- A head slides on a column. This part, fixed to the column's rear face, ends its travel both ways.
- The head's carriage is a 10 mm plate that runs 2 mm behind the column's face. Its window is 50 mm wide and 215 mm high, with 4.5 mm corner radii, and this part stands in it.
- Travel: 175 mm in all. The window's top lands on the part at the lower end. A rubber buffer, 12 mm across and 4 mm thick, sits under the part for the upper end.
- Column: a central upright slot for slot-8 nuts with M6 threads; two nuts need at least 16 mm between screws. Beside the slot the wall is 4.5 mm thick, with two 5.2 mm holes at 13.5 mm either side of the middle, level with the part's mid-height.
- Blow: 18 kg at 0.5 m/s, stopped in about 1 mm, so 2.3 kN downward.
- 300 a year, indoors.

The travel settles the height: 215 - 175 - 4 = 36 mm. A width of 40 mm clears the window's corner radii, so the whole top edge can land. At 14 mm thick the block passes the carriage plate and stands 2 mm beyond it. That makes it a plain piece of 6061-T6 flat bar, sawn, drilled in a jig and tumbled.

Two countersunk M6 screws, 18 mm apart, clamp it to the slot nuts. Their grip depends on friction, and repeated blows could creep the block down the slot. Two 5 mm pins therefore go through reamed 4.98 mm holes, pressed in, and stand 4 mm into the column's wall. The block is tightened with both pins resting on the lower sides of their 5.2 mm holes, so they take the blow at once. The pressure there is 2,300 / (2 x 5 x 4) = 58 MPa, which the aluminium wall stands.

CAD program (CadQuery, mm):

```python
"""Stop block."""

import cadquery as cq

STOP_W = 40
STOP_T = 14
STOP_H = 36
STOP_SCREWS = 18
DOWEL_D, STOP_DOWELS_X = 5, (-13.5, 13.5)  # they take the blow of the lowered head
CLEAR = {3: 3.4, 4: 4.5, 5: 5.5, 6: 6.6, 8: 9}


def sunk(body, points, m):
    """A clearance hole with a countersink for ISO 10642."""
    return body.pushPoints(points).cskHole(CLEAR[m], round(2.24 * m, 2), 90)


block = cq.Workplane("XY").box(STOP_W, STOP_H, STOP_T, centered=(True, True, False))
block = sunk(block.faces(">Z").workplane(origin=(0, 0, STOP_T)), [(0, s * STOP_SCREWS / 2) for s in (-1, 1)], 6)
block = (
    block.faces(">Z")
    .workplane(origin=(0, 0, STOP_T))
    .pushPoints([(x, 0) for x in STOP_DOWELS_X])
    .hole(DOWEL_D - 0.02)
)

result = block
```
